We need a cross wall for each end of a vehicle's welded chassis. It ties the two side plates together and carries one end of the lid.

Heights are from the floor, Y from the vehicle's centreline. The wall stands on the base plate at 105 mm and reaches the lid's underside at 240 mm. The side plates' inner faces are at Y ±249.75. The lid is held by two M6 screws from above, at Y ±215, 38 mm inboard of the wall's outer face; nobody can reach under them with a spanner once the lid is on. Two 4 mm brackets are welded to the outer face at Y ±130, from base plate to 236 mm.

Sensor leads cross the wall within Y ±165, between 130 and 190 mm high. The lid puts up to 600 N on it. Dry indoor use. Quantity: 400 a year.

A wall with a ledge for the lid is one sheet with one bend: 3 mm S235, laser-cut and folded, then welded to base plate and side plates. It fills the full 499.5 mm between them.

The top flange runs 53 mm inboard. That puts the M6 screws 15 mm from its free edge and leaves room beside the bend to press in clinch nuts. The nuts go in from below, so the screws pull them tighter into the sheet and need no spanner.

One window, 380 x 93 mm with 12 mm corners, lets all the leads through with their plugs on. It leaves 25 mm of wall under the lid and 17 mm above the base plate, where the two brackets are welded. At each end about 60 mm of full-height wall remains to carry the lid's load down.

The model, in CadQuery:

```python
"""Bulkhead."""

import cadquery as cq

CLINCH = {4: (5.4, 7.9, 2), 5: (6.4, 8.7, 2), 6: (8.7, 11, 4)}  # self-clinching nuts: hole, body, height
WIDTH = 510
LID_Z = 240
COVER_T = 2
SKIN_PLAY = 0.25  # a side, between the coated frame and the end covers, whose flanks spring in as they are screwed on
PLATE_T, HEAVY_T = 3, 5
FRAME_Y = WIDTH / 2 - COVER_T - SKIN_PLAY - PLATE_T
BASE_Z = 100
BASE_TOP = BASE_Z + HEAVY_T
BULKHEAD_X, BULKHEAD_FLANGE, BULKHEAD_WINDOW = 278, 53, (-190, 190, 122, 215)
LID_SCREWS = [(x, y) for x in (-240, 240) for y in (-215, 215)]
WINDOW_R = 12

BEND_R = 2 * PLATE_T  # outside of the bend

wall = (
    cq.Workplane("XZ")
    .moveTo(0, BASE_TOP)
    .lineTo(0, LID_Z - BEND_R)
    .tangentArcPoint((-BEND_R, BEND_R))
    .lineTo(-BULKHEAD_FLANGE, LID_Z)
    .lineTo(-BULKHEAD_FLANGE, LID_Z - PLATE_T)
    .lineTo(-BEND_R, LID_Z - PLATE_T)
    .tangentArcPoint((PLATE_T, -PLATE_T))
    .lineTo(-PLATE_T, BASE_TOP)
    .close()
    .extrude(FRAME_Y, both=True)
)

u0, u1, v0, v1 = BULKHEAD_WINDOW
window = (
    cq.Workplane("YZ")
    .center((u0 + u1) / 2, (v0 + v1) / 2)
    .rect(u1 - u0, v1 - v0)
    .extrude(-PLATE_T)
    .edges("|X")
    .fillet(WINDOW_R)
)

nut_holes = (
    cq.Workplane("XY", origin=(0, 0, LID_Z))
    .pushPoints([(x - BULKHEAD_X, y) for x, y in LID_SCREWS if x > 0])
    .circle(CLINCH[6][0] / 2)
    .extrude(-PLATE_T)
)

result = wall.cut(window).cut(nut_holes)
```
